The lid of a cleaning robot has a 20 mm hole in its flat top, near the front, that has to be closed for good.

- The lid is 3 mm thick plastic, and flat for at least 50 mm around the hole.
- A screen panel begins 55 mm behind the hole's centre; leave a finger's width to it.
- The part goes on from above, and no screw may show. It must centre itself, keep splashes out and have no edge that catches a cleaning cloth.
- It carries no load beyond a hand leaning on it.
- The colour is near black. 200 a year.

With 200 a year and hardly any load, a small round cover doesn't justify a mould, so it is sintered in PA12.

A disc 70 mm across gives the glue a wide ring, about 35 cm² around the hole, and stops 20 mm short of the screen panel. A hollow peg, 19.7 mm across and 4 mm long, drops through the hole and centres the disc with 0.15 mm of glue all round.

The disc is 3.2 mm thick and lies flat on the lid, so a leaning hand presses it straight onto its seat. The rim rises to 4 mm and its outer edge is bevelled by 1.5 mm, so a cloth slides over it. A shallow groove sets the rim off from the face.

The model, in build123d:

```python
"""Lid cap."""

from build123d import *

BOND = 0.15  # glue line
CAP_D = 70
CAP_HOLE = 20


def turned(profile):
    """A solid of revolution about z from its half section (r, z)."""
    with BuildPart() as body:
        with BuildSketch(Plane.XZ):
            Polygon(*profile, align=None)
        revolve(axis=Axis.Z)
    return body.part


r, peg = CAP_D / 2, CAP_HOLE / 2 - BOND

result = turned([(peg - 2, -4), (peg, -4), (peg, 0), (r, 0), (r, 2.5), (r - 1.5, 4), (r - 6, 4), (r - 7, 2.5), (r - 8, 3.2), (0, 3.2), (0, 0), (peg - 2, 0)])
```
